- Cross member at the top of a lift truck's moving inner mast; it keeps the two rails parallel.
- Datum: the rear ends of two 12 mm arms that stand back from the rails. Their outer faces are 344 mm to either side of the centreline.
- The arms' rear edges are upright and 163 mm high.
- The fixed outer mast has its own cross member 33 mm behind the datum. The inner mast rises 850 mm past it and must not touch.

- Sideways loads on the forks bend the member at each end with about 0.9 kN·m, in the upright plane across the truck.
- Dry indoor use. 30 a year.

The rails lean sideways together unless their tops are joined stiffly. The load bends the tie in its own upright plane, so a flat plate on edge is the right section.

I use the arms' whole height. The plate is 688 x 163 mm and lies flush with the arms' outer faces, so each joint gets a weld along the full edge. At 12 mm it matches the arms, and neither side of the weld is the thin one.

The stress is 900,000 / (12 × 163² / 6) = 17 MPa, far below what S355 bears. The plate takes up 12 of the 33 mm behind the arms and leaves 21 mm to the outer mast's cross member, enough for the play of the rollers and for paint.

It is a plain rectangle, laser cut and painted, without holes.

The part in CadQuery (millimetres):

```python
"""Inner tie. X runs forward from its rear face, so the arms' rear ends are at x = 12; Z is the height above the floor with the mast down."""

import cadquery as cq

RAIL_STEP = 66  # from the back of a channel to the plate whose rollers run in it
OUTER_Y = 410
INNER_Y = OUTER_Y - RAIL_STEP
INNER_Z = (85, 2380)
TIE_T = 12
INNER_HEAD_Z = 2222

tie = (
    cq.Workplane("YZ")
    .moveTo(-INNER_Y, INNER_HEAD_Z - 5)
    .lineTo(INNER_Y, INNER_HEAD_Z - 5)
    .lineTo(INNER_Y, INNER_Z[1])
    .lineTo(-INNER_Y, INNER_Z[1])
    .close()
    .extrude(TIE_T)
)

result = tie
```
